- Pivot of a scissor lattice in a hand riveter.
- Datum: the lower face of the stack, where the head bears.
- Stack: four steel strips with washers between, 14.2 mm in all, holes 5.2 mm. The two inner strips pull against the two outer ones.
- Above the stack: a 1 mm washer and an M5 lock nut 6.2 mm high, run down only until side play is gone.
- Load: up to 2,450 N across the bolt. Half acts on each side of the middle, with 4.1 mm between the centres of an inner and an outer strip.
- Below: a wire clip swings past 4.5 mm from the datum.
- The strips turn on the bolt at every stroke; lightly oiled.
- Eight in each tool, 80,000 a year.

Strips turning on a thread would wear it and themselves, so the plain shank must run through the whole stack: 14.2 mm, at 4.95 mm across. Standard bolts don't come with that length of shank, and 80,000 a year is enough to have them headed to size, with the thread rolled.

Bending governs, not shear. Half the load over 4.1 mm makes 1,225 x 4.1 = 5.0 Nm, and on 11.9 mm³ that is 420 MPa. Shear in two planes is only 64 MPa. Boron steel 23MnB4 hardened to 35 HRC takes this with a good margin.

The length of 22 mm passes the washer and nut by 0.6 mm, just the chamfered point, so the nut's locking insert grips full thread. The hexagon head is 8 mm across flats and 3.5 mm high, which leaves the clip 1 mm. The bolt is blackened.

The model, in CadQuery:

```python
"""Lattice bolt, drawn upside down: z = 0 is the datum, where the head bears, and the shank runs toward -z."""

from math import cos, radians, tan
import cadquery as cq

M5, M6 = 5, 6
BOLT_PLAY = 0.05
BOLT_POINT = 0.6
HEXAGON = {M5: (8, 3.5, 4.7, 6.2), M6: (10, 4, 5.2, 7)}  # across flats, head, nut's hexagon, nut
WASHER = {M5: (5.3, 10, 1), M6: (6.4, 11, 1.6)}  # ISO 7089 M5, ISO 7092 M6: bore, outside, thickness
SIDE_PLAY = 0.05
END_PLAY = 0.4
SHOULDER_D = 7.5  # the handle's nuts seat on this shoulder of their bolts, and so can't squeeze the fork
LINK_T = 3
LEVER_T = 3
HANDLE_T = 26


def cosd(a): return cos(radians(a))


def tand(a): return tan(radians(a))


INNER_WASHER_Z = LINK_T + SIDE_PLAY
OUTER_Z = INNER_WASHER_Z + WASHER[M5][2] + SIDE_PLAY
LATTICE_Z = OUTER_Z + LINK_T
LEVER_Z = LATTICE_Z + 2 * SIDE_PLAY
LEVER_TOP = LEVER_Z + LEVER_T
W5 = WASHER[M5][2]
CHEEK_Z = (HANDLE_T + END_PLAY) / 2
BOLTS = {"Lattice bolt": (M5, 22, M5 - BOLT_PLAY, 2 * LATTICE_Z), "Tip bolt": (M5, 31, M5 - BOLT_PLAY, 2 * (LEVER_TOP + W5)),
         "Lever bolt": (M6, 30, M6 - BOLT_PLAY, 2 * LEVER_TOP), "Handle bolt": (M6, 36, SHOULDER_D, 2 * CHEEK_Z)}


def turned(*points):
    """Revolves (radius, z) points about z."""
    return cq.Workplane("XZ").polyline(points).close().revolve(360, (0, 0, 0), (0, 1, 0))


def hexagon(flats, z0, z1):
    """A hexagon with its corners chamfered at both ends."""
    corner = flats / 2 / cosd(30) + 0.01
    drop = (corner - flats / 2) * tand(30)
    return (
        cq.Workplane("XY")
        .workplane(offset=z0)
        .polygon(6, flats / cosd(30))
        .extrude(z1 - z0)
        .intersect(turned((0, z0), (flats / 2 - 0.05, z0), (corner, z0 + drop), (corner, z1 - drop), (flats / 2 - 0.05, z1), (0, z1)))
    )


name = "Lattice bolt"

d, length, shank, plain = BOLTS[name]
result = hexagon(HEXAGON[d][0], 0, HEXAGON[d][1]).union(
    turned((0, 0), (shank / 2, 0), (shank / 2, -plain), (d / 2, -plain), (d / 2, BOLT_POINT - length), (d / 2 - BOLT_POINT, -length), (0, -length))
)
```
